- Purpose: the scale behind the pointer of a balance. The user looks for the middle position and judges small tilts.
- The pointer turns about an axis that lies 89 mm below the foot of the dial's seat, measured upright. It swings 3.6 degrees each way.
- Its black needle is 1 mm wide at the tip, which reaches about 102 mm above the axis, 1.5 mm in front of the dial.
- A change of 0.1 g turns it by about 0.6 degree.
- Seat: a flat plastic face, 25 mm wide at its foot and 23 mm high, leaning back 15 degrees. The dial is fixed without anything standing proud of it.
- Indoors, wiped clean now and then.
- Quantity: 10,000 a year.

The pointer covers 3.6 degrees each way, so I give the dial nine ticks, one degree apart, from -4 to +4. At this radius a degree is 1.7 mm, and 0.1 g moves the needle more than half a division.

The ticks point at the pivot axis and begin 99 mm from it, so the needle's tip just overlaps them. I draw them round a point 89 mm below the seat's foot along the plate. Because the seat leans, the axis meets the plate's plane at 92 mm, but that puts the outermost ticks out by only 0.02 degree. They are 6 mm long. The middle one is 9 mm, because that is the one the user looks for.

The plate is 0.8 mm aluminium (5052), 23 x 20 mm, which leaves a margin on the seat, and it is glued on so that nothing stands in the needle's way. The ticks are engraved 0.3 mm wide and deep, so wiping does not remove them. The laser engraves them and cuts the outline in one set-up, which keeps the middle tick in the middle. Bare aluminium gives a bright ground for the black needle.

The part in CadQuery (millimetres):

```python
"""Dial."""

import cadquery as cq

TICK_W = 0.3
TICK_DEPTH = 0.3
HEAD_Z = 89
DIAL, DIAL_TICKS = (23, 20, 0.8), 9  # one degree a tick
DIAL_MARKS = [(k - DIAL_TICKS // 2, 9 if k == DIAL_TICKS // 2 else 6) for k in range(DIAL_TICKS)]  # degrees, length
DIAL_R = HEAD_Z + 10  # the ticks begin so far from the pointer's axis

dial = (
    cq.Workplane("XY", origin=(0, 1, 0))
    .box(*DIAL, centered=(True, False, False))
    .edges("|Z")
    .fillet(1)
)
for angle, length in DIAL_MARKS:
    tick = (
        cq.Workplane("XY", origin=(0, DIAL_R - HEAD_Z, DIAL[2] - TICK_DEPTH))
        .box(TICK_W, length, TICK_DEPTH, centered=(True, False, False))
        .rotate((0, -HEAD_Z, 0), (0, -HEAD_Z, 1), angle)
    )
    dial = dial.cut(tick)

result = dial
```
